- Job: the upright that carries one of the two guide rails of a cleanroom robot's lift.
- Datum: centre of the foot's screw row; x points away from the carriage, z up.
- Base plate at z = 0 and top flange at z = 557. Each offers three M8 screws at x = 0, y = -45, 0 and 45, in 9 mm holes.
- Rail: steel, 23 mm wide, 556 long, from z = 0.5. Its back lies at x = -6. M6 threads in its back start 38 mm from its lower end, nine at 60 mm pitch.
- A flat cover lies at x = 8; nothing may stand beyond it. Corner posts leave y = -139 to 139 free.
- Load: two guide blocks, 78 mm apart, push and pull with up to 3.8 kN each, anywhere along the travel.
- The finished carriage decides this upright's final position.
- 40 a year.

The rail must stay straight and parallel to its partner, so I start with temperature. An aluminium upright would grow about twice as much as the steel rail and bend with it. Mild steel grows alike; nickel plating keeps rust out of the cleanroom.

The bar is 116 x 16 x 557 mm. The worst bending comes with the carriage at one end: 3.8 kN x 78/557 = 532 N at the far support, times 440 mm, is 234 N m. Leaving out the grooved strip, 93 x 16²/6 mm³ gives 59 MPa, a quarter of the yield strength.

A groove 23.1 mm wide and 2 mm deep lines up the rail. Groove and both ends are milled in one set-up, so the rail stands square to the feet. Nine counterbores, 6.5 mm deep, sink the M6 heads below the cover's face.

Each end has three M8 threads, 16 mm deep, and no dowel holes: the play in the plates' holes lets the carriage set the position.

The model, in CadQuery:

```python
"""Left spine."""

import math
import cadquery as cq

PITCH = {2: 0.4, 3: 0.5, 4: 0.7, 5: 0.8, 6: 1, 8: 1.25, 10: 1.5, 12: 1.75}
CLEARANCE = {2: 2.4, 3: 3.4, 4: 4.5, 5: 5.5, 6: 6.6, 8: 9, 10: 11}
COUNTERBORE = {4: (8, 4.5), 5: (9.5, 5.5), 6: (11, 6.5), 8: (14, 8.5), 10: (17.5, 10.5)}
COLUMN_H = 557
FRAME_T = 16
SPINE_W = 116
SPINE_SCREWS = [(0, 45), (0, -45), (0, 0)]
RAIL_W = 23
RAIL_PITCH = 60
RAIL_SEAT = 2
RAIL_Z = 0.5
RAIL_HOLES = [38 + RAIL_PITCH * k for k in range(9)]


def tapped(d, depth):
    """A blind thread, with its tap drill two pitches deeper."""
    core, floor = d - PITCH[d], depth + 2 * PITCH[d]
    tip = floor + core / 2 * math.tan(math.radians(20))
    return (
        cq.Workplane("XZ")
        .polyline([(0, 0), (d / 2, 0), (d / 2, depth), (core / 2, depth), (core / 2, floor), (0, tip)])
        .close()
        .revolve(360, (0, 0), (0, 1))
    )


def make_left_spine():
    """Carries a rail in a groove on its -x face."""
    part = cq.Workplane("XY").box(FRAME_T, SPINE_W, COLUMN_H, centered=(True, True, False))
    groove = (
        cq.Workplane("XY", origin=(-FRAME_T / 2, 0, 0))
        .box(RAIL_SEAT, RAIL_W + 0.1, COLUMN_H, centered=(False, True, False))
    )
    part = part.cut(groove)

    thread_up = tapped(8, 16)
    thread_down = thread_up.rotate((0, 0, 0), (1, 0, 0), 180)
    for x, y in SPINE_SCREWS:
        part = part.cut(thread_up.translate((x, y, 0)))
        part = part.cut(thread_down.translate((x, y, COLUMN_H)))

    return (
        part.copyWorkplane(cq.Workplane("YZ", origin=(FRAME_T / 2, 0, 0)))
        .pushPoints([(0, RAIL_Z + z) for z in RAIL_HOLES])
        .cboreHole(CLEARANCE[6], *COUNTERBORE[6])
    )


result = make_left_spine()
```
